- Front wall of a floor scrubber's squeegee beam. A rubber blade is clamped to its front face and hangs below it to the floor.
- It stands between two flat steel plates, 48 mm apart, and closes the gap between them.
- Its front face lies on a 2,465 mm radius, bowed to the rear, 16.5° to each side of the middle.
- Blade 4 mm thick, clamping strap 2 mm. Both have six 5.5 mm holes at ±3°, ±9° and ±15°, 25 mm below the upper plate.
- M5 x 12 stainless screws enter from the front. Nobody can reach behind the wall once the beam is closed.
- Always wet, with detergent. Blades are changed often.
- 300 a year.

With no access from behind, the thread has to be in the wall itself, and that sets the thickness. At 5 mm an M5 screw gets six pitches. Strap and rubber take 6 of the screw's 12 mm, so it fills the thread and stands 1 mm through.

The wall is a laser-cut strip of stainless 304, 48 mm high and about 1,420 long, rolled to the bow and tapped. The holes are cut in the flat. Six screws on a 6° pitch are 258 mm apart, and the strap spreads their grip between them.

Both long edges stay straight, so that the strip seats on the two plates along its whole length and can be welded to both. Stainless suits the detergent, and the threads don't rust up between blade changes. But stainless screws can gall and seize in stainless threads, so they get anti-seize grease at every blade change and are driven by hand. It is passivated with the finished beam.

CAD program (build123d, mm):

```python
"""Beam front wall. The origin is the centre of its bow, at floor level; the upper plate's underside is at z = 71."""

from build123d import *

BEAM_T = 4
BEAM_TOP = 75
BEAM_Z = 23
FRONT_R = 2470
FRONT_ARC = 16.5
FRONT_WALL_T = 5
FRONT_SCREW_ARCS = (-15, -9, -3, 3, 9, 15)
FRONT_SCREW_Z = 46
DOWN = (Align.CENTER, Align.CENTER, Align.MAX)
CUT = Mode.SUBTRACT


def drill(places, d, depth):
    """Holes that go in against each place's z."""
    with Locations(*[p * Pos(0, 0, 0.5) for p in places]):
        Cylinder(d / 2, depth + 0.5, align=DOWN, mode=CUT)


def deburred(blank, t, edge):
    """A sheet of thickness t with its cut edges broken on both faces; edge = 0 gives it as the laser leaves it."""
    if not edge:
        return blank
    with BuildPart() as sheet:
        add(blank)
        normals = {}
        for face in sheet.faces():
            for rim in face.edges():
                normals.setdefault(rim, []).append(face.normal_at(rim @ 0.5))
        chamfer([rim for rim, sides in normals.items() if sides[0].dot(sides[-1]) < 0.5 and abs(rim.length - t) > 0.01], edge)
    return sheet.part


def on_bow(arc, radius, z):
    """About the centre of a bowed strip; -y points to the rear."""
    return Rot(0, 0, arc) * Pos(0, -radius, z)


REARWARD = Rot(90, 0, 0)
FORWARD = Rot(-90, 0, 0)


def bow(radius, t, arc, z0, z1):
    """Upright strip bowed to the rear about the origin; radius is its front face's."""
    with BuildPart() as strip:
        with BuildSketch(Plane(Rot(0, 0, -90 - arc) * REARWARD)):
            with Locations((radius, z0)):
                Rectangle(t, z1 - z0, align=Align.MIN)
        revolve(axis=Axis.Z, revolution_arc=2 * arc)
    return strip.part


FRONT_WALL_R = FRONT_R - FRONT_WALL_T
radius = FRONT_WALL_R
t = FRONT_WALL_T
z0 = BEAM_Z
z1 = BEAM_TOP - BEAM_T
d = 5
arc = FRONT_ARC
edge = 0

with BuildPart() as strip:
    add(deburred(bow(radius, t, arc, z0, z1), t, edge))
    drill([on_bow(a, radius, FRONT_SCREW_Z) * FORWARD for a in FRONT_SCREW_ARCS], d, t + 1)

result = strip.part
```
